This gear turns a toy quadcopter's rotor at up to 6,200 rpm and 8.5 mN m, and also passes the rotor's lift, about 0.6 N at most, up into a bearing. Heights count from the lower end of the rotor's shaft: the shaft is knurled to 1.3 mm up to 4.2 mm, then widens to 1.47 mm by 4.4 mm, and a bronze bush of 1.5 mm bore and 4 mm outside has its lower face at 4.9 mm. A nine-tooth PA6 pinion, module 0.4, 20° and shift +0.3, stands 12.6 mm away from -1.1 to 2.5 mm and turns six times faster, with the motor's face at 3.9 mm. The chamber leaves 23 mm across; 800,000 a year, run dry.

The ratio sets 54 teeth, and a shift of -0.3 pairs with the pinion's +0.3. The tips then come to 22.2 mm, inside the chamber.

Acetal slides well on both PA6 and bronze, and it moulds at this volume with teeth and bore in one mould half, so they run true. The tooth force is only 8.5 / 10.8 = 0.8 N. So a 2 mm face is enough, and the middle is opened to six spokes, 1.2 mm wide and thick, to save mass.

The hub does two jobs. Its 1.22 mm bore grips the knurl over about 4 mm, and its top stands at 4.75 mm. That leaves 0.15 mm to the bush when the shaft's end is pressed flush with the gear's lower face. Lift closes that gap, and the hub's end then runs on the bush as a thrust face.

The part in build123d (millimetres):

```python
"""Main gear."""

import math
from functools import cache
from build123d import *

DRAFT = 1.0
CORE_DRAFT = 0.7
POST_Z0 = 12.5
MODULE = 0.4
GEAR_TEETH = 54
SHIFT = 0.3
BACKLASH = 0.15
GEAR_Z, GEAR_W, GEAR_RIM_D, GEAR_SPOKES, GEAR_SPOKE_W, GEAR_WEB, GEAR_HUB_D = 7.6, 2, 18, 6, 1.2, 1.2, 3.8
BUSH_BORE = 1.5
KNURL_L = 4.2
KNURL_BORE = 1.22
KNURL_CONE = 0.2
SHAFT_PLAY = 0.15  # between the hub's top and the bush, with the gear pressed flush with the shaft's end


def lean(height, draft=DRAFT):
    return abs(height) * math.tan(math.radians(draft))


def polar(radius, angle, x=0):
    return x + radius * math.cos(math.radians(angle)), radius * math.sin(math.radians(angle))


def turned(*profile):
    """A round solid about z through the points (diameter, z) of its outside."""
    with BuildPart() as solid:
        with BuildSketch(Plane.XZ):
            Polygon((0, profile[0][1]), *[(d / 2, z) for d, z in profile], (0, profile[-1][1]), align=None)
        revolve(axis=Axis.Z)
    return solid.part


def boss(d, tip, root, draft=CORE_DRAFT):
    """A round boss or hole, d across at the height tip and wider toward the height root."""
    return turned((d, tip), (d + 2 * lean(root - tip, draft), root))


def spur_outline(teeth, shift, addendum):
    """Involute teeth of 20 degrees, the first one on +x."""
    alpha, pitch_r = math.radians(20), MODULE * teeth / 2
    base_r, tip_r, root_r = pitch_r * math.cos(alpha), pitch_r + MODULE * (addendum + shift), pitch_r - MODULE * (1.25 - shift)
    involute = lambda angle: math.tan(angle) - angle
    thick = MODULE * (math.pi / 2 + 2 * shift * math.tan(alpha)) - BACKLASH / 2
    half = lambda r: math.degrees(thick / 2 / pitch_r + involute(alpha) - involute(math.acos(min(base_r / r, 1))))
    start = max(base_r, root_r)
    radii = [start, (start + tip_r) / 2, tip_r]
    with BuildSketch() as outline:
        with BuildLine():
            for k in range(teeth):
                middle, following = 360 * k / teeth, 360 * (k + 1) / teeth
                for side in (-1, 1):
                    ThreePointArc(*[polar(r, middle + side * half(r)) for r in radii])
                    if root_r < start:
                        Line(polar(root_r, middle + side * half(start)), polar(start, middle + side * half(start)))
                Line(polar(tip_r, middle - half(tip_r)), polar(tip_r, middle + half(tip_r)))
                Line(polar(root_r, middle + half(start)), polar(root_r, following - half(start)))
        make_face()
    return outline.sketch


@cache
def make_main_gear():
    hub_top = POST_Z0 - SHAFT_PLAY - GEAR_Z
    with BuildPart() as gear:
        extrude(spur_outline(GEAR_TEETH, -SHIFT, 1), amount=GEAR_W, dir=(0, 0, 1))
        add(boss(GEAR_RIM_D, 0, GEAR_W), mode=Mode.SUBTRACT)
        with BuildSketch():
            with PolarLocations(0, GEAR_SPOKES):
                Rectangle(GEAR_RIM_D / 2 + 0.3, GEAR_SPOKE_W, align=(Align.MIN, Align.CENTER))
        extrude(amount=GEAR_WEB)
        add(turned((GEAR_HUB_D, 0), (GEAR_HUB_D - 0.1, hub_top - 0.4), (GEAR_HUB_D - 0.8, hub_top)))
        add(turned((KNURL_BORE, 0), (KNURL_BORE, KNURL_L - 0.1), (BUSH_BORE + 0.1, KNURL_L + KNURL_CONE), (BUSH_BORE + 0.3, hub_top)), mode=Mode.SUBTRACT)
    return gear.part


result = make_main_gear()
```
